The middle of a warehouse robot needs a cover round its lifting turntable. Heights are from the floor, positions from the robot's centre. The cover rests on a deck 188 high and is held at four M4 threads 303 mm to the sides and 126 fore and aft. A round guard on the lift, radius 240 over its screw heads, moves up through it. The guard's lower edge is 182 high when lowered and 242 when raised, and no gap may open below it. The load plate above comes down to 252. The tyres, 180 mm in diameter on the cross axis, stand from 283 to 328 out and can rise to 187. Temperature varies by about 30 degrees. 300 a year.

The raised guard sets the height: the cover's top is at 245, 3 mm above the guard's lower edge at full lift. A formed shell can easily come out 1 mm low, and with its top level with that edge, at 242, this would open a gap under the raised guard; at 245 the two still overlap by 2 mm. That leaves 7 mm under the lowered load plate.

It is one vacuum-formed shell of 3 mm ABS, because the tool is cheap enough for 300 a year. The raised middle has 20 degrees of draft and rounded edges, so the sheet draws 54 mm without thinning sharply at a corner. A flat 30 mm brim, 680 x 620 mm overall, lies on the deck.

The opening has a radius of 243, 3 mm clear of the guard's screw heads. A shallow hood crosses the brim over each tyre, its inside 194 high, which leaves 7 mm at the tyre's highest.

The four holes are 5.5 mm for M4 screws. ABS grows about 0.7 mm over 303 mm and 30 degrees, and the holes give 0.75.

The part in FreeCAD (millimetres):

```python
"""Top cover."""

import math
import FreeCAD as App
import Part
from FreeCAD import Vector

DECK_Z = 188
WALL = 3
ARCH_R = 104
HUMP, HUMP_Z, HUMP_DRAFT, HUMP_R, HUMP_FOOT_R, BRIM, OPENING_R = (620, 560, 350, 110), 245, 20, 12, 4, 30, 243  # the top overlaps the raised guard by 3
FLOOR_Z = 25
STAND_Y = 178
COVER_X = 303
COVER_PITCH = 104
COVER_HOLE = 5.5
AXLE_Z = 90
SIDES = (1, -1)


def polar(radius, angle, about=(0, 0)):
    return about[0] + radius * math.cos(math.radians(angle)), about[1] + radius * math.sin(math.radians(angle))


def corners(dx, dy, about=(0, 0)):
    return [(about[0] + a * dx / 2, about[1] + b * dy / 2) for a in SIDES for b in SIDES]


COVER_HOLES = corners(2 * COVER_X, 2 * STAND_Y - COVER_PITCH)


def plan_arcs(sizes, inset):
    """Half width, y of the corners' centres, half angle of the nose, and the two radii of a plan outline."""
    length, width, nose, corner = sizes
    angle = math.degrees(math.asin((width / 2 - corner) / (nose - corner)))
    return width / 2 - inset, length / 2 - nose + polar(nose - corner, angle)[0], angle, nose - inset, corner - inset


def arc(x, y, z, radius, start, end):
    circle = Part.Circle(Vector(x, y, z), Vector(0, 0, 1), radius)
    return Part.ArcOfCircle(circle, math.radians(start), math.radians(end)).toShape()


def plan(sizes, inset=0, z=0):
    """A plan outline with straight sides, arched ends and round corners, moved in by inset."""
    x, y, angle, nose, corner = plan_arcs(sizes, inset)
    nose_y = sizes[0] / 2 - sizes[2]
    edges = []
    for s, turn in zip(SIDES, (0, 180)):
        edges += [
            Part.LineSegment(Vector(s * x, -s * y, z), Vector(s * x, s * y, z)).toShape(),
            arc(s * (x - corner), s * y, z, corner, turn, turn + 90 - angle),
            arc(0, s * nose_y, z, nose, turn + 90 - angle, turn + 90 + angle),
            arc(-s * (x - corner), s * y, z, corner, turn + 90 + angle, turn + 180),
        ]
    return Part.Wire(edges)


def hump(depth):
    """The raised middle on a slab, as one solid, that deep under its top."""
    foot = DECK_Z + WALL - depth
    top = HUMP_Z - depth
    dx, dy = HUMP[1] + 4 * BRIM, HUMP[0] + 4 * BRIM
    slab = Part.makeBox(dx, dy, 10, Vector(-dx / 2, -dy / 2, foot - 10))

    inset = depth * math.tan(math.radians(45 - HUMP_DRAFT / 2))
    top_inset = inset + (top - foot) * math.tan(math.radians(HUMP_DRAFT))
    raised = Part.makeLoft([plan(HUMP, inset, foot), plan(HUMP, top_inset, top)], True, True)
    body = slab.fuse(raised).removeSplitter()

    top_edges = [e for e in body.Edges if abs(e.CenterOfMass.z - top) < 0.01]
    body = body.makeFillet(HUMP_R - depth, top_edges)
    foot_edges = [
        e for e in body.Edges
        if abs(e.CenterOfMass.z - foot) < 0.01
        and abs(e.CenterOfMass.x) < HUMP[1] / 2 + 1
        and abs(e.CenterOfMass.y) < HUMP[0] / 2 + 1
    ]
    body = body.makeFillet(HUMP_FOOT_R + depth, foot_edges)

    # a hood over each tyre
    radius = ARCH_R + WALL - depth
    z = foot - 1
    half = math.sqrt(radius ** 2 - (z - AXLE_Z) ** 2)
    a, b = Vector(-dx / 2, half, z), Vector(-dx / 2, -half, z)
    arch = Part.Arc(a, Vector(-dx / 2, 0, AXLE_Z + radius), b).toShape()
    profile = Part.Face(Part.Wire([arch, Part.LineSegment(b, a).toShape()]))
    hood = profile.extrude(Vector(dx, 0, 0))
    return body.fuse(hood).removeSplitter()


cover = hump(0).cut(hump(WALL))
outline = Part.Face(plan(HUMP, -BRIM, FLOOR_Z))
cover = cover.common(outline.extrude(Vector(0, 0, 2 * HUMP_Z)))
holes = [Part.makeCylinder(OPENING_R, 2 * HUMP_Z)]
holes += [Part.makeCylinder(COVER_HOLE / 2, 2 * HUMP_Z, Vector(x, y, 0)) for x, y in COVER_HOLES]
cover = cover.cut(holes).removeSplitter()

result = cover
Part.show(result)
```
